- Closes either end of a drone's battery box against rain and rotor wash. At the front it comes off at each battery change.
- Datum: the centre of the box's open end.
- The box is 470 × 310 mm outside, with corners of 30 mm radius.
- A sponge seal on its edge stands 6 mm high and should be squeezed to 4 mm.
- Four quarter-turn studs, 6.5 mm in diameter, hold the lid. They stay in it when it is taken off. Their receptacles are at ±188 mm across and ±100 mm up, with faces 29.5 mm in front of the opening.
- No load but air, handling and the seal's push.
- Sun, wet and cold.
- 60 a year.

This is a light weather cover made 60 times a year, so a vacuum-formed sheet over a simple mould beats injection tooling. ASA stands sunlight well.

The lid is a shallow pan 28 mm deep with a 2.5 mm wall. Its inner face rests on the four receptacles, 29.5 mm in front of the box, and that puts the rim 4 mm from the edge. The receptacles therefore set the squeeze of the seal, however hard the studs are turned.

The rim is 469 × 309 mm, half a millimetre inside the box all round, so it does not catch. The play at the studs would let the lid hang 1 mm low, with its lower edge half a millimetre outside the box, so it is centred by hand before the studs are turned. The sides have 2 degrees of draft to leave the mould. The front edge is rounded to 24 mm, which keeps the sheet from thinning at a sharp corner and stiffens the flat face.

Four 8.5 mm holes take the studs with 1 mm of play all round. They are drilled in a jig after forming, because formed plastic shrinks. Then the lid is painted.

That play is for sun and cold. ASA grows and shrinks by about 0.07 mm per metre and kelvin more than the aluminium frame that carries the receptacles. The holes lie 213 mm from the lid's middle, so 40 K above or below the temperature of drilling shifts them by 0.6 mm. In 7 mm holes, with only 0.25 mm of play, the studs would bind or miss their receptacles. The studs' 14 mm heads still cover the 8.5 mm holes; the rings that keep the studs in the lid must be wider than the holes.

CAD program (CadQuery, mm):

```python
"""Box lid. The origin is the centre of its rim, 4 mm in front of the box's open end; Z points away from the box and Y up."""

import cadquery as cq

BOX_W = 470
BOX_H = 310
BOX_R = 30
LID_DEPTH, LID_EDGE_R, LID_WALL, LID_DRAFT, LID_INSET = 28, 24, 2.5, 2, 0.5
LID_STUD_Z = 100
TURN_STUD_D = 6.5
POST_AT = (188, 320)


def corners(x, y):
    return [(x, y), (-x, y), (-x, -y), (x, -y)]


def lid_body(wall):
    grow = -LID_INSET - wall
    outline = cq.Sketch().rect(BOX_W + 2 * grow, BOX_H + 2 * grow).vertices().fillet(BOX_R + grow)
    return (
        cq.Workplane("XY")
        .placeSketch(outline)
        .extrude(LID_DEPTH - wall, taper=LID_DRAFT)
        .faces(">Z")
        .edges()
        .fillet(LID_EDGE_R - wall)
    )


LID_STUDS, TURN_HOLE_D = corners(POST_AT[0], LID_STUD_Z), TURN_STUD_D + 2  # room for the lid to grow and shrink against the frame

result = (
    lid_body(0)
    .cut(lid_body(LID_WALL))
    .pushPoints(LID_STUDS)
    .circle(TURN_HOLE_D / 2)
    .cutBlind(LID_DEPTH)
)
```
